Needed: the arm's half of a folding joint on a drone. Datum: hinge axis; x runs out along the arm (mm).

- Fork on the airframe: gap 30, closed on one side 14 from the axis, ending at x 41. Two 8 mm dowels stand in line in it, their inner ends 9.3 from the middle.
- Flanged bushes, 10 outside and 5.5 long with a 15 by 1 flange, go between part and dowels.
- Arm tube: carbon, 38 outside, starting at x 52.
- Lock sleeve: M48 x 3 inside, engaged from x 55 to 84 when locked; it runs outward 20 to release. A 45 x 2 O-ring must drag in its bore.
- A 10.6 harness passes from tube to fork and must bend freely as the arm folds up to 110° toward the open side.
- Load: 132 N of lift at x 658.
- Outdoors, in spray. 60,000 a year.

This piece passes the arm's bending from the tube to the sleeve, up to 132 × 0.603 = 80 N m at the inner end of the thread, and has to be hollow for the harness. I forge it in 6061-T6 with the tube socket punched in, then turn, thread and mill it. Tumbling takes off edges that could cut the wires. Bare aluminium corrodes where it touches carbon in spray, so the part is anodised all over before the tube is bonded in, then painted with the collar, the bores and the tongue's faces under the bush flanges masked, since paint there would take up the play in the fork.

The tongue is a channel, open on the folding side, with 18 mm between its walls, so the harness swings out as the arm folds. It is 27.8 mm high; with a 1 mm bush flange on each face it leaves 0.1 mm a side in the fork.

The collar carries the M48 thread, with the O-ring groove ahead of it. Behind it the neck drops to 41.6 mm, so the sleeve can run back over it.

The socket is 48 mm deep and 38.2 mm in bore, which leaves 0.1 mm round the tube for adhesive. Two rivets back up the bond. Their holes are the neck's weakest section: 132 × 566 / 1,830 mm³ = 41 MPa, even without the tube's help.

The part in CadQuery (millimetres):

```python
"""Knuckle. The arm's half of the hinge: a tongue of channel section, the thread for the sleeve, and the tube's socket."""

import math
import cadquery as cq

BOTH = (1, -1)
TUBE_START = 52
FLANGE = 54
FORK_FLOOR = 14
FORK_CORNER = 5.5
TONGUE_HIGH, TONGUE_GAP, TONGUE_SLOT, TONGUE_FLOOR, EAR_R = 27.8, 18, 36, 9, 13.5
COLLAR_START, COLLAR_END, SOCKET_END, SOCKET_D, SOCKET_BORE, RIVET_AT = 47, 84, 100, 41.6, 38.2, 92
BUSH_D = 10
COLLAR_D = 47.9
O_RING, O_RING_AT, O_RING_GROOVE = (45, 2), 50.5, 2.65  # its drag, about 1.5 Nm, keeps the sleeve from walking back


def slope(degrees):
    return math.tan(math.radians(degrees))


def block(x0, x1, y0, y1, z0, z1):
    return cq.Workplane("XY", origin=(x0, y0, z0)).box(x1 - x0, y1 - y0, z1 - z0, centered=False)


def forged_tongue():
    high = TONGUE_HIGH / 2 + 2.5
    length = COLLAR_START + EAR_R + 1
    inset = length * slope(1.2)
    root = cq.Sketch().rect(2 * FORK_FLOOR, 2 * high).vertices().fillet(2)
    tip = cq.Sketch().rect(2 * (FORK_FLOOR - inset), 2 * (high - inset)).vertices().fillet(2 - inset)
    bar = (
        cq.Workplane("YZ", origin=(-EAR_R - 1, 0, 0))
        .placeSketch(tip, root.moved(cq.Location((0, 0, length))))
        .loft(ruled=True)
    )
    ear = cq.Workplane("XY").circle(EAR_R).extrude(20, both=True)
    return bar.intersect(ear.union(block(0, 60, -20, 20, -20, 20)))


crest, neck = COLLAR_D / 2, SOCKET_D / 2

knuckle = forged_tongue()
for s in BOTH:
    z0, z1 = sorted((s * TONGUE_HIGH / 2, s * FLANGE))
    knuckle = knuckle.cut(block(-30, COLLAR_START, -FLANGE / 2, FLANGE / 2, z0, z1).edges("|Y").fillet(5))

collar = (
    cq.Workplane("XY")
    .polyline([
        (COLLAR_START, 0), (TUBE_START, 0), (TUBE_START, SOCKET_BORE / 2),
        (SOCKET_END - 0.5, SOCKET_BORE / 2), (SOCKET_END, SOCKET_BORE / 2 + 0.5),
        (SOCKET_END, neck), (COLLAR_END, neck), (COLLAR_END, crest - 2),
        (COLLAR_END - 2, crest), (COLLAR_START, crest),
    ])
    .close()
    .revolve(360, (0, 0, 0), (1, 0, 0))
)
groove = (
    cq.Workplane("XY")
    .polyline([
        (O_RING_AT - O_RING_GROOVE / 2, O_RING[0] / 2), (O_RING_AT + O_RING_GROOVE / 2, O_RING[0] / 2),
        (O_RING_AT + O_RING_GROOVE / 2, crest + 1), (O_RING_AT - O_RING_GROOVE / 2, crest + 1),
    ])
    .close()
    .revolve(360, (0, 0, 0), (1, 0, 0))
)
knuckle = knuckle.union(collar).cut(groove)

slot = (
    block(-30, TONGUE_SLOT, -TONGUE_FLOOR, FLANGE - TONGUE_FLOOR, -TONGUE_GAP / 2, TONGUE_GAP / 2)
    .edges("|Y")
    .fillet(FORK_CORNER)
)
passage = cq.Workplane("YZ", origin=(20, 0, 0)).circle((TONGUE_GAP - 1) / 2).extrude(TUBE_START - 20)
knuckle = knuckle.cut(slot).cut(passage)  # the harness passes here

bush = cq.Workplane("XY").circle(BUSH_D / 2).extrude(FLANGE / 2, both=True)
rivets = cq.Workplane("XY").center(RIVET_AT, 0).circle(3.3 / 2).extrude(FLANGE / 2, both=True)
knuckle = knuckle.cut(bush).cut(rivets)

result = knuckle
```
